We need the cover for a palm-sized camera drone. It shields the flight board and holds the camera, also when lifted off. Datum: floor at the craft's centre, tail toward +y.

- The lens ring is 10 mm across; its front centre is at (0, -13.4, 34.2), looking 10° up. The camera behind is 12.4 mm wide and reaches y 3.5, z 39.
- A 1.5 mm antenna rises at (0, 0.4); a pin must reach the channel button at (4.2, 2.7, 38.2).
- The camera's cradle is pushed up by foam. Its floor's top must stop at z 26.7; it has 0.72 mm slots at y -3.1, |x| 6.4 to 7.6.
- The board's top is at z 23.8, over screw posts at (±17.7, 0).
- 1.2 mm pegs point outward at z 20, y 0, to |x| 22.4.
- Four air ducts, 36.5 mm across, stand at (±23, ±23). Keep off them.

Expect crashes. Yearly number: 100,000.

The pegs call for sides that spring over them again and again, so I mould the cover in PP. Walls are 0.8 mm and the tabs 0.7 mm. A groove inside each tab leads the peg up to a 1.5 mm hole, which runs on 0.6 mm lower so that the bent tab doesn't bind.

Four concave edges follow the ducts, 0.4 mm outside their lips. The snout's 9.9 mm bore is a light press on the lens ring. A 0.8 mm rib in each cheek enters the cradle's slot, and its foot stops the cradle at z 26.7.

Under each screw recess a boss with a 0.9 mm floor rests on the board, so the screw clamps cover, board and post together. The antenna's hole is 1.9 mm, countersunk inside to guide the whip. Vents 2 mm wide let air in, and the left one admits the pin. Lens opening and tab holes lie across the draw, so they need slides.

CAD program (FreeCAD, mm):

```python
"""Canopy."""

import FreeCAD as App
import Part
from FreeCAD import Vector
from math import cos, radians, sin, sqrt, tan

ARM = 23  # each rotor's axis from the centre, along x and y
DRAFT = 1
SHUT_DRAFT = 3  # where steel shuts on steel
CORNERS = {"front left": (1, -1), "front right": (-1, -1), "rear right": (-1, 1), "rear left": (1, 1)}
WEB_Z = 20
POST_AT = 17.7
POST_TOP = 23
POSTS = [(POST_AT, 0), (-POST_AT, 0), (0, -POST_AT)]
WALL = 0.8
DECK_R, DECK_TOP, DECK_TILT = 48, 30.5, 1
DOME_R, DOME_TOP, DOME_Y, DOME_DRAFT, DOME_BLEND = 9.7, 45.2, 0.4, 5, 3
CHEEK_X, CHEEK_Z, CHEEK_BLEND = 8.4, 35, 3.5
WING = [(5, 29.6), (15.4, 27.1), (23, 24.2)]  # x, z along the top of the side arms
SKIRT_R, SKIRT_Z, SKIRT_DRAFT = 18.65, 24, 3
LENGTH, LENGTH_Y = 47, 0.4
END_Z, END_FROM, END_TO = 23.5, 17.5, 21.5  # the skirt drops at nose and tail
APRON_W, APRON_Z = 7.6, 22.6  # and the end walls run on below it, narrower
TAB_R, TAB_T, TAB_W, TAB_Z, TAB_CORNER_Z, TAB_FROM = 20.4, 0.7, 8.4, 16.8, 17.8, 19.1
LEDGE_Z, LEDGE = 19, 0.45
PEG_HOLE_D = 1.5  # one tab is hooked on its peg, and the other is sprung over by its ledge: 1.4 mm, 5 N, 3 % strain
PEG_HOLE_DROP, PEG_HOLE_CORNER = 0.6, 0.4  # the hole runs on under the peg, so that the bent tab doesn't bind on it
TRACK_W, TRACK_X, TRACK_FLARE = 1.4, 20.4, 6  # a groove inside each tab leads the peg's tip up to the hole
SNOUT_R, SNOUT_BACK, SNOUT_DRAFT, SNOUT_BLEND, SNOUT_BORE = 5.75, 1.7, 3, 1.2, 9.9
RECESS_D, RECESS_FLOOR, RECESS_BLEND, SCREW_HOLE_D = 3.6, 24.7, 0.3, 1.7
BOSS_D = 4.6  # under each recess a boss bears on the board
KEY_X, KEY_Y, KEY_T, KEY_W = 6.65, -3.1, 0.8, 2  # a rib in each cheek stops and keys the camera's cradle
AERIAL_HOLE_D = 1.9
AERIAL_FUNNEL = 0.4  # the hole is countersunk inside, where the dome leads the whip to it
VENT_W, VENTS = 2, [(-4.2, 4.7, 3.8), (0, 7, 2.8), (4.2, 4.7, 3.8)]  # x, y, length
TAIL_HOLE_D, TAIL_HOLE_Y, TAIL_HOLE_STEP = 1, 18, 2.5
PIP_D, PIP_Y, PIP_TOP = 0.8, 3.8, 45.15
BOARD_T = 0.8
BOARD_TOP = POST_TOP + BOARD_T
LENS_Y, LENS_Z, LENS_TILT = -13.4, 34.2, 10
PAD_FITTED = 1.7
CRADLE_T = 1.2
CRADLE_Z = BOARD_TOP + PAD_FITTED
X, Y, Z = Vector(1, 0, 0), Vector(0, 1, 0), Vector(0, 0, 1)
DUCT_AXES = [(sx * ARM, sy * ARM) for sx, sy in CORNERS.values()]
LENS_PLANE = App.Placement(
    Vector(0, LENS_Y, LENS_Z),
    App.Rotation(
        Vector(-1, 0, 0),
        Vector(0, sin(radians(LENS_TILT)), cos(radians(LENS_TILT))),
        Vector(0, cos(radians(LENS_TILT)), -sin(radians(LENS_TILT))),
        "ZXY",
    ),
)


def lean(height, angle=DRAFT):
    return height * tan(radians(angle))


def polar(radius, angle):
    """A point in the xz plane."""
    return Vector(radius * cos(radians(angle)), 0, radius * sin(radians(angle)))


def polygon(across, points):
    """An upright face through (distance across, z) points."""
    return Part.Face(Part.makePolygon([across * u + Z * v for u, v in points + points[:1]]))


def both_ways(face, reach):
    return face.translated(reach * -1).extrude(reach * 2)


def at_each(shape, places):
    return [shape.translated(Vector(x, y, 0)) for x, y in places]


def turned(points):
    """A solid of revolution about z through (radius, z) points."""
    return polygon(X, points).revolve(Vector(0, 0, 0), Z, 360)


def wedge(across, along, middle, width, top, bottom, reach, angle=DRAFT):
    """A wall that narrows downward, `reach` both ways along its length."""
    half, foot = width / 2, width / 2 - lean(top - bottom, angle)
    points = [(middle - foot, bottom), (middle + foot, bottom), (middle + half, top), (middle - half, top)]
    return both_ways(polygon(across, points), along * reach)


def blend(flank, centre, arc_radius, radius):
    """Start, middle and end of the fillet between a drafted flank and the arc at its foot."""
    out, up = polar(1, DOME_DRAFT), polar(1, DOME_DRAFT + 90)
    offset = (flank - centre).dot(out) + radius
    hub = centre + out * offset + up * sqrt((arc_radius + radius) ** 2 - offset ** 2)
    start = hub - out * radius
    end = centre + (hub - centre) * (arc_radius / (arc_radius + radius))
    inward = start + end - hub * 2
    return start, hub + inward * (radius / inward.Length), end


def hood(wall):
    """Deck, dome, cheeks and snout, `wall` inside the outer skin."""
    upright = App.Placement(Vector(0, DOME_Y, DOME_TOP - DOME_R), App.Rotation(X, -DECK_TILT) * App.Rotation(Z, 90))
    radius, crown = DOME_R - wall, DECK_TOP - (DOME_TOP - DOME_R)
    touch = polar(radius, DOME_DRAFT)
    centre = Z * (crown - DECK_R)
    rim = centre + polar(DECK_R - wall, 50)
    foot = blend(touch, centre, DECK_R - wall, DOME_BLEND + wall)
    profile = Part.Wire([
        Part.Arc(Z * radius, polar(radius, 45), touch).toShape(),
        Part.LineSegment(touch, foot[0]).toShape(),
        Part.Arc(*foot).toShape(),
        Part.Arc(foot[2], centre + polar(DECK_R - wall, 60), rim).toShape(),
        *Part.makePolygon([rim, Vector(rim.x, 0, -30), Vector(0, 0, -30), Z * radius]).Edges,
    ])
    dome = Part.Face(profile).revolve(Vector(0, 0, 0), Z, 360).transformed(upright.toMatrix())

    wing = [Vector(x, 0, z - wall * 1.05) for x, z in WING]
    arc = Part.Circle(*wing)
    slope = lambda z: Vector(CHEEK_X - wall + lean(CHEEK_Z - z, DOME_DRAFT), 0, z)
    foot = blend(slope(CHEEK_Z), arc.Center, arc.Radius, CHEEK_BLEND + wall)
    side = Part.Wire([
        Part.Arc(*foot).toShape(),
        Part.Arc(foot[2], wing[1], wing[2]).toShape(),
        *Part.makePolygon([wing[2], Vector(WING[-1][0], 0, DOME_TOP + 1), slope(DOME_TOP + 1), foot[0]]).Edges,
    ])
    cheek = both_ways(Part.Face(side), Y * (ARM / 2))

    back = SNOUT_BACK + wall
    r = SNOUT_R - wall * 0.9
    x, y = r * cos(radians(SNOUT_DRAFT)), r * sin(radians(SNOUT_DRAFT))
    flare = x + lean(y + 10, SNOUT_DRAFT)
    left, right = Vector(-x, y, back), Vector(x, y, back)
    outline = Part.Wire([
        Part.Arc(right, Vector(0, r, back), left).toShape(),
        *Part.makePolygon([left, Vector(-flare, -10, back), Vector(flare, -10, back), right]).Edges,
    ])
    snout = Part.Face(outline).extrude(Z * 9).transformed(LENS_PLANE.toMatrix())

    skin = dome.fuse(snout).removeSplitter()
    if not wall:
        to_lens = LENS_PLANE.inverse()

        def in_seam(edge):
            """Where the snout meets the dome and deck, behind its front."""
            middle = edge.valueAt((edge.FirstParameter + edge.LastParameter) / 2)
            if to_lens.multVec(middle).z < SNOUT_BACK + 0.2:
                return False
            return all(Part.Vertex(middle).distToShape(s.Shells[0])[0] < 0.001 for s in (snout, dome))

        skin = skin.makeFillet(SNOUT_BLEND, [e for e in skin.Edges if in_seam(e)])
    return skin.cut([cheek, cheek.mirror(Vector(0, 0, 0), X)])


def screw_boss():
    return Part.makeCone(BOSS_D / 2, BOSS_D / 2 + lean(4, SKIRT_DRAFT), 4, Vector(0, 0, BOARD_TOP))


def screw_recess():
    recess = Part.makeCone(RECESS_D / 2 - lean(2, SKIRT_DRAFT), RECESS_D / 2 + lean(2, SKIRT_DRAFT), 4, Vector(0, 0, RECESS_FLOOR))
    return recess.makeFillet(RECESS_BLEND, [e for e in recess.Edges if e.CenterOfMass.z < RECESS_FLOOR + 0.01])


def canopy_body(wall=0):
    """The canopy as a solid that runs down past its rim; with a wall, the room inside it."""
    low, high = TAB_Z - 2 - wall, DOME_TOP + 1
    tab = lambda z: TAB_R - min(wall, TAB_T) + lean(SKIRT_Z - z)
    end = lambda z: LENGTH / 2 - wall + lean(END_Z - z, SKIRT_DRAFT)
    skirt = lambda z: SKIRT_R + wall + lean(z - SKIRT_Z, SKIRT_DRAFT)
    ledge = [(tab(low), low)] if wall else [(tab(low) + LEDGE, low), (tab(LEDGE_Z) + LEDGE, LEDGE_Z), (tab(LEDGE_Z + 0.3), LEDGE_Z + 0.3)]
    ends = turned([(0, low), (end(low), low), (end(high), high), (0, high)]).translated(Y * LENGTH_Y)
    sides = turned(ledge + [(tab(high), high), (LENGTH, high), (LENGTH, low)])
    sides = sides.common(Part.makeBox(2 * LENGTH, ARM, 2 * high, Vector(-LENGTH, -ARM / 2, -high)))
    duct = turned([(0, low - 1), (skirt(low - 1), low - 1), (skirt(DECK_TOP + 3), DECK_TOP + 3), (0, DECK_TOP + 3)])
    body = hood(wall).common(ends).cut(sides)
    body = body.cut(at_each(duct, DUCT_AXES))
    body = body.cut(at_each(screw_boss() if wall else screw_recess(), POSTS[:2]))
    return body.removeSplitter()


def canopy_rim():
    """All that lies under the canopy's rim, and round its tabs, aprons and bosses."""
    below = both_ways(
        polygon(Y, [(-LENGTH, 0), (LENGTH, 0), (LENGTH, END_Z), (END_TO, END_Z), (END_FROM, SKIRT_Z), (-END_FROM, SKIRT_Z), (-END_TO, END_Z), (-LENGTH, END_Z)]),
        X * LENGTH,
    )

    corner = TAB_W / 2 - lean(SKIRT_Z - TAB_CORNER_Z, SHUT_DRAFT)
    left, right = Vector(0, -corner, TAB_CORNER_Z), Vector(0, corner, TAB_CORNER_Z)
    outline = Part.Wire([
        Part.Arc(left, Vector(0, 0, TAB_Z), right).toShape(),
        *Part.makePolygon([right, Vector(0, TAB_W / 2, SKIRT_Z), Vector(0, -TAB_W / 2, SKIRT_Z), left]).Edges,
    ])
    tabs = both_ways(Part.Face(outline), X * ARM)
    tabs = tabs.cut(turned([(0, 0), (TAB_R - TAB_T + lean(SKIRT_Z), 0), (TAB_R - TAB_T - lean(1), SKIRT_Z + 1), (0, SKIRT_Z + 1)]))

    aprons = wedge(X, Y, 0, APRON_W, SKIRT_Z, APRON_Z, LENGTH, SHUT_DRAFT)
    inside = turned([(0, 0), *[(LENGTH / 2 - WALL + lean(END_Z - z, SKIRT_DRAFT), z) for z in (0, DOME_TOP)], (0, DOME_TOP)])
    aprons = aprons.cut(inside.translated(Y * LENGTH_Y))

    return below.cut(tabs).cut(aprons).cut(at_each(screw_boss(), POSTS[:2])).removeSplitter()


def vent(x, y, length):
    """A slot along y."""
    r, reach = VENT_W / 2, (length - VENT_W) / 2
    a, b = Vector(x + r, y + reach, END_Z), Vector(x - r, y + reach, END_Z)
    c, d = Vector(x - r, y - reach, END_Z), Vector(x + r, y - reach, END_Z)
    outline = Part.Wire([
        Part.Arc(a, Vector(x, y + length / 2, END_Z), b).toShape(),
        Part.LineSegment(b, c).toShape(),
        Part.Arc(c, Vector(x, y - length / 2, END_Z), d).toShape(),
        Part.LineSegment(d, a).toShape(),
    ])
    return Part.Face(outline).extrude(Z * (DOME_TOP + 1 - END_Z))


def canopy_holes():
    """Antenna hole, vents, tail holes and screw holes, drawn along z."""
    pin = lambda d, x, y: Part.makeCylinder(d / 2, DOME_TOP + 1 - END_Z, Vector(x, y, END_Z))
    pins = [vent(x, y, length) for x, y, length in VENTS]
    for x, y in [(0, 0), (TAIL_HOLE_STEP, 0), (0, TAIL_HOLE_STEP), (-TAIL_HOLE_STEP, 0), (0, -TAIL_HOLE_STEP)]:
        pins.append(pin(TAIL_HOLE_D, x, TAIL_HOLE_Y + y))
    pins += [pin(SCREW_HOLE_D, x, y) for x, y in POSTS[:2]]
    funnel = Part.makeCone(
        AERIAL_HOLE_D / 2 + 4 * AERIAL_FUNNEL, AERIAL_HOLE_D / 2, 3 * AERIAL_FUNNEL,
        Vector(0, DOME_Y, DOME_TOP - WALL - 2 * AERIAL_FUNNEL),
    )
    return pin(AERIAL_HOLE_D, 0, DOME_Y).multiFuse([funnel] + pins)


def lens_hole(reach):
    """The lens's seat in the snout, and the way out from it along -y."""
    seat = Part.Wire(Part.Circle(Vector(0, 0, SNOUT_BACK + WALL), Z, SNOUT_BORE / 2).toShape())
    relief = lean(WALL, LENS_TILT) / 2 + 0.01
    middle = Vector(0, -relief, SNOUT_BACK)  # relieved below for the slide
    mouth = Part.Wire(Part.Ellipse(middle + Y * (SNOUT_BORE / 2 + relief), middle - X * (SNOUT_BORE / 2 + 0.01), middle).toShape())
    hole = Part.makeLoft([seat, mouth], True).transformed(LENS_PLANE.toMatrix())
    way_out = Part.Face(mouth).transformed(LENS_PLANE.toMatrix()).extrude(Y * -reach)
    return hole.fuse(way_out)


def peg_hole(side, reach):
    at = lambda y, z: Vector(side * TAB_FROM, y, z)
    r, c = PEG_HOLE_D / 2, PEG_HOLE_CORNER
    foot = WEB_Z - r - PEG_HOLE_DROP
    bend = c * (1 - cos(radians(45)))
    eye = Part.Wire([
        Part.Arc(at(-r, WEB_Z), at(0, WEB_Z + r), at(r, WEB_Z)).toShape(),
        Part.LineSegment(at(r, WEB_Z), at(r, foot + c)).toShape(),
        Part.Arc(at(r, foot + c), at(r - bend, foot + bend), at(r - c, foot)).toShape(),
        Part.LineSegment(at(r - c, foot), at(c - r, foot)).toShape(),
        Part.Arc(at(c - r, foot), at(bend - r, foot + bend), at(-r, foot + c)).toShape(),
        Part.LineSegment(at(-r, foot + c), at(-r, WEB_Z)).toShape(),
    ])
    return Part.Face(eye).extrude(X * (side * reach))


def peg_tracks():
    """The groove inside each tab, from its foot up to the hole."""
    low, high = TAB_Z - 1, WEB_Z - PEG_HOLE_DROP
    track = both_ways(
        polygon(X, [(TAB_FROM, low), (TRACK_X + lean(high - low, TRACK_FLARE), low), (TRACK_X, high), (TAB_FROM, high)]),
        Y * (TRACK_W / 2),
    )
    return [track, track.mirror(Vector(0, 0, 0), X)]


def cheek_ribs():
    foot, high = CRADLE_Z + CRADLE_T, DOME_TOP - CRADLE_Z - CRADLE_T
    rib = both_ways(
        polygon(X, [(KEY_X, foot), (KEY_X + KEY_W, foot), (KEY_X + KEY_W + lean(high, 45), DOME_TOP), (KEY_X - lean(high, 0.6), DOME_TOP)]),
        Y * KEY_T,
    ).translated(Y * KEY_Y)
    rib = rib.common(wedge(Y, X, KEY_Y, KEY_T + 2 * lean(high, 0.6), DOME_TOP, foot, LENGTH, 0.6))
    return [rib, rib.mirror(Vector(0, 0, 0), X)]


def canopy_room():
    return canopy_body(WALL).cut(cheek_ribs()).fuse(peg_tracks()).removeSplitter()


def pip():
    """What is left of the gate."""
    return Part.makeCylinder(PIP_D / 2, 1, Vector(0, PIP_Y, PIP_TOP - 1))


def make_canopy():
    canopy = canopy_body().cut(canopy_room()).removeSplitter()
    canopy = canopy.cut(canopy_rim()).removeSplitter()
    canopy = canopy.cut(canopy_holes())
    canopy = canopy.cut([lens_hole(3), peg_hole(1, 3), peg_hole(-1, 3)])
    return canopy.fuse(pip()).removeSplitter()


result = make_canopy()
Part.show(result)
```
